This rail guides one foot of a sliding bridge along a CT table and keeps it from lifting. Datum is the middle of the rail's underside, y along it. It stands on a 3 mm plate 350 mm long, through which M3 screws come from below at y = ±52.5 and ±157.5. The foot's slot is 28.6 mm wide inside. Its two lips are 4 mm thick and 20.6 mm apart, and run 1 mm above the plate; the slot's roof is 10.3 mm above it. Thumb screws in the foot press down on the rail with about 800 N each and so draw the lips up. A table claw sits on each end, held by two M5 screws at x = ±5.5, y = ±165. Wiped with disinfectant. We build 40 a year.

The foot must slide freely when loose and stay hooked at all times, which calls for a T section. I mill it from 6061 bar and anodise it black; 40 a year would not repay an extrusion die.

The head is 28 mm wide and 5 mm thick, on a neck of 20 mm. That leaves 0.3 mm of play a side in the slot, and the lips reach 3.7 mm under the head. With 400 N on one side at a lever of 4 mm, spread over 20 mm of length, the head sees 1,600 / (20 x 5² / 6) = 19 MPa.

The section runs the full 350 mm, so the foot can be slid on from either end. All eight holes are threaded right through the 10 mm height: four M3 for the plate and two M5 at each end for the claws. The M5 holes still leave 2 mm to the side of the neck.

The part in OpenSCAD (millimetres):

```openscad
// Base rail.

$fn = 96;
eps = 0.01;

BASE_Y = [-160, 190];
// a T section, on which the bridge slides along the table
BASE_RAIL_W = 28;
BASE_RAIL_T = 10;
BASE_RAIL_NECK = 20;
BASE_RAIL_HEAD = 5;
BASE_SCREW_PITCH = 105;
CLAW_W = 20;
CLAW_SCREW_X = 5.5;

BASE_RAIL_SCREWS = [for (k = [-1.5, -0.5, 0.5, 1.5]) [0, k * BASE_SCREW_PITCH]];
CLAW_Y = (BASE_Y[1] - BASE_Y[0] - CLAW_W) / 2;

module rounded(w, l, radius) {
    offset(r = radius)
        square([w - 2 * radius, l - 2 * radius], center = true);
}

// Holes up through the rail.
module holes(spots, d) {
    for (at = spots)
        translate([at[0], at[1], -eps])
            cylinder(d = d, h = BASE_RAIL_T + 2 * eps);
}

// A foot of the bridge hooks under its head; the claw on each end is that foot's stop.
module base_rail() {
    length = BASE_Y[1] - BASE_Y[0];
    difference() {
        linear_extrude(BASE_RAIL_T)
            rounded(BASE_RAIL_W, length, 2);
        for (s = [0, 1])
            mirror([s, 0, 0])
                translate([BASE_RAIL_NECK / 2, -length / 2 - eps, -eps])
                    cube([BASE_RAIL_W / 2, length + 2 * eps, BASE_RAIL_T - BASE_RAIL_HEAD + eps]);
        holes(BASE_RAIL_SCREWS, 3);
        holes([for (s = [-1, 1], k = [-1, 1]) [s * CLAW_SCREW_X, k * CLAW_Y]], 5);
    }
}

base_rail();
```
